We need the top member of a welded robot gripper frame, the one through which the whole gripper hangs. About 240 kg hang from it with the load, and it is swung and braked hard.

Origin at the tool axis, on the upper face. Above lies a disc of 484 mm diameter with eight holes for M10 on a circle of 410, the first at 22.5°, and two 10 mm pins at 0° and 180° on the same circle. Screw heads hang under the disc on circles of 150 and 220, and hoses come down near the centre; all need a way through. Below, two upright steel webs, 10 mm thick and 444 long, stand across X at x = ±245. A pressure switch with an M10 stud and a 36 mm hexagon needs a place outside the disc. 200 a year.

The plate joins a bolted disc to two welded webs, so it must be weldable, flat and tapped. S235 plate 10 mm thick does that, and the disc above stiffens it.

It measures 510 x 460 mm. That puts 5 mm outside each web and 8 mm beyond its ends, enough to lay a fillet weld. A round window of 350 mm clears the screw heads and hoses, and still leaves 30 mm from its edge to the bolt circle.

The M10 threads go right through, so the screws come from above and need no nuts below. Two reamed holes set its position. The switch gets its thread near a corner, 297 mm from the axis, where its hexagon clears both disc and plate edge. Farther out, at x = 232, the thread would lie only 3 mm from the web below, and the web's inner fillet, 4.2 mm wide at a throat of 3, would run into it. So it stands at x = 215: there it lies 20 mm from the web, and the hexagon still clears the disc by 34 mm.

Laser cutting gives outline and window. The edges are chamfered by 0.4 mm for the hands, and the plate is painted with the frame.

The part in FreeCAD (millimetres):

```python
"""Head plate. The origin lies on its underside; the upper face, the brief's datum, is at Z = 10."""

import math
import FreeCAD as App
import Part
from FreeCAD import Vector

EDGE_BREAK = 0.4


def circle_of(count, pcd, z=0, start=0):
    angles = [math.radians(start + 360 * k / count) for k in range(count)]
    return [Vector(pcd / 2 * math.cos(a), pcd / 2 * math.sin(a), z) for a in angles]


def tapped(places, thread, depth):
    return [Part.makeCylinder(thread / 2, depth, at, Vector(0, 0, -1)) for at in places]


def reamed(places, d, depth):
    r, mouth = d / 2, (d + 1) / 2
    points = [(0, 0), (mouth, 0), (r, r - mouth), (r, -depth), (0, -depth), (0, 0)]
    section = Part.Face(Part.makePolygon([Vector(x, 0, z) for x, z in points]))
    cutter = section.revolve(Vector(0, 0, 0), Vector(0, 0, 1), 360)
    return [cutter.translated(at) for at in places]


HEAD_SIZE, HEAD_WINDOW = (510, 460, 10), 350
HEAD_CORNER = 6
HEAD_SCREWS = circle_of(8, 410, HEAD_SIZE[2], start=22.5)
HEAD_DOWELS = circle_of(2, 410, HEAD_SIZE[2])
HEAD_CUTS = tapped(HEAD_SCREWS, 10, HEAD_SIZE[2])
PRESSURE_SWITCH = Vector(215, -205, HEAD_SIZE[2])  # clear of the web's inner weld
HEAD_CUTS += tapped([PRESSURE_SWITCH], 10, HEAD_SIZE[2]) + reamed(HEAD_DOWELS, 10, HEAD_SIZE[2])

head = Part.makeBox(*HEAD_SIZE, Vector(-HEAD_SIZE[0] / 2, -HEAD_SIZE[1] / 2, 0))
corners = [e for e in head.Edges if abs(e.CenterOfMass.z - HEAD_SIZE[2] / 2) < 0.01]
head = head.makeFillet(HEAD_CORNER, corners)
head = head.cut(Part.makeCylinder(HEAD_WINDOW / 2, HEAD_SIZE[2]))

# the rims of the outline and the window, on both faces
rims = [e for e in head.Edges if abs(e.CenterOfMass.z - HEAD_SIZE[2] / 2) > HEAD_SIZE[2] / 2 - 0.01]
head = head.makeChamfer(EDGE_BREAK, rims)
head = head.cut(HEAD_CUTS)

result = head
Part.show(result)
```
